Foot of a robot arm on a cart's table. Datum: the arm's vertical axis, 0° toward the table's middle.

**Above:** three aluminium pillars, 20 x 40 mm in section, at radius 53 and at 0, 120 and 240°, broad faces toward the axis. Each has two M5 threads in its foot, 10 mm either side of its middle, and M5 slot nuts on its inner face in line with them.

**Below:** 10 mm plywood with a 42 mm hole on the axis. It ends 96 mm away at 180°. Under it a frame rail fills the strip from 54 to 74 mm toward 0°, so no bolt can come up there.

**Beside:** a motor, 42 mm square, hangs down to the table at 150°, its centre at radius 105.7. The plywood is cut away under it, from 81.7 mm out.

**Through the middle:** eleven leads up to 3.5 mm. The nine that go on up the arm must be anchored here.

**Loads:** 70 N weight, 17 N m tilting any way, and 32 N m about the axis when the arm hits its stop. The arm must come off from below. Ten a year.

With tabs, lugs and an anchor on one plate, and ten a year, printing in PETG suits it. It lies flat and solid, 160 mm across and 5 thick.

Bolts from below go into heat-set inserts. Five lugs, 18 mm wide, put them at radius 96. Those at 30 and 330° stand 83 mm out from the axis, so a 15 mm washer just clears the rail. At 150° the motor takes the lug's place, and that bolt moves in to radius 68.

Tilting puts about 2 x 17000 / (6 x 96) = 59 N on a bolt. The bolt sits 16 mm beyond the plate's edge, which gives 13 MPa at the lug's root, eased by 6 mm fillets.

Each pillar is held twice: by two countersunk screws into its foot, and by a tab 20 mm high against its inner face.

A bar crosses the 42 mm hole and carries a tongue, 28 mm wide and 10 high, to which those nine leads are tied.

The model, in build123d:

```python
"""Base plate."""

from math import hypot
from build123d import *

WIDE = 40
THIN = 20
SLOT_OFF = 10
M5 = 5
M5_FREE = 5.5
WALL = 5
RISER_D = 42
BASE_D = 160
BASE_T = 5
LUGS, LUG_CIRCLE, LUG_W, LUG_TURN, LUG_ROOT_R = 6, 96, 18, 30, 6
INNER_BOLT = 68  # the motor takes the place of one lug, whose bolt stands further in
TONGUE_X = -6
TONGUE_Y = -3
TONGUE_W = 28
TONGUE_H = 10
LUG_INSERT_D = 6
PILLARS = 3
PILLAR_CIRCLE = 53
TAB_H = 20
TAB_HOLE = 10
BASE_MOTOR_TURN = 150
X = Vector(1, 0, 0)
Z = Vector(0, 0, 1)
BOTH = (-1, 1)
CUT = Mode.SUBTRACT
STANDING, HANGING = (Align.CENTER, Align.CENTER, Align.MIN), (Align.CENTER, Align.CENTER, Align.MAX)


def facing(point, way, along=None):
    """A place whose z points the given way."""
    return Location(Plane(origin=point, z_dir=way, x_dir=along))


def ring_of(radius, count, first=0, z=0):
    return [Rot(0, 0, first + 360 * k / count) * Pos(radius, 0, z) for k in range(count)]


def holes(places, d, depth, lead=0):
    """Holes down from each place, with a lead-in chamfer if one is given."""
    with Locations(*places):
        Cylinder(d / 2, depth, align=HANGING, mode=CUT)
        if lead:
            Cone(d / 2, d / 2 + lead, lead, align=HANGING, mode=CUT)


def sunk_holes(places, screw, free, depth):
    """Holes for ISO 10642 countersunk screws."""
    holes(places, free, depth, lead=(2.24 * screw - free) / 2)


BOLT_TURNS = range(LUG_TURN, 360, 360 // LUGS)
BASE_BOLTS = [Rot(0, 0, turn) * Pos(INNER_BOLT if turn == BASE_MOTOR_TURN else LUG_CIRCLE, 0, 0) for turn in BOLT_TURNS]


def pillar_tab_holes(radius, way, z):
    return [turn * facing((radius, s * SLOT_OFF, z), way * X, Z) for turn in ring_of(0, PILLARS) for s in BOTH]


LOW_TAB_HOLES = pillar_tab_holes(PILLAR_CIRCLE - THIN / 2, -1, BASE_T + TAB_HOLE)


def pillar_holes(z, way):
    """In line with the threads in the pillars' feet"""
    return [turn * facing((PILLAR_CIRCLE, s * SLOT_OFF, z), way) for turn in ring_of(0, PILLARS) for s in BOTH]


with BuildPart() as plate:
    with BuildSketch():
        Circle(BASE_D / 2)
        with Locations(*[Rot(0, 0, turn) * Pos(LUG_CIRCLE / 2, 0) for turn in BOLT_TURNS if turn != BASE_MOTOR_TURN]):
            SlotCenterToCenter(LUG_CIRCLE, LUG_W)
        roots = [v for v in vertices() if abs(hypot(v.X, v.Y) - BASE_D / 2) < 0.01 and abs(v.Y) > 1]
        fillet(roots, LUG_ROOT_R)
        with Locations(*BASE_BOLTS):
            Circle(LUG_INSERT_D / 2, mode=CUT)
        Circle(RISER_D / 2, mode=CUT)
        with Locations((TONGUE_X, 0)):
            Rectangle(WALL, RISER_D)
    extrude(amount=BASE_T)
    with Locations((TONGUE_X, TONGUE_Y, 0)):
        Box(WALL, TONGUE_W, TONGUE_H, align=STANDING)
    with Locations(*ring_of(PILLAR_CIRCLE - (THIN + WALL) / 2, PILLARS, z=BASE_T)):
        Box(WALL, WIDE, TAB_H, align=STANDING)
    holes([p * Pos(0, 0, WALL) for p in LOW_TAB_HOLES], M5_FREE, WALL)
    sunk_holes(pillar_holes(0, -Z), M5, M5_FREE, BASE_T)

result = plate.part
```
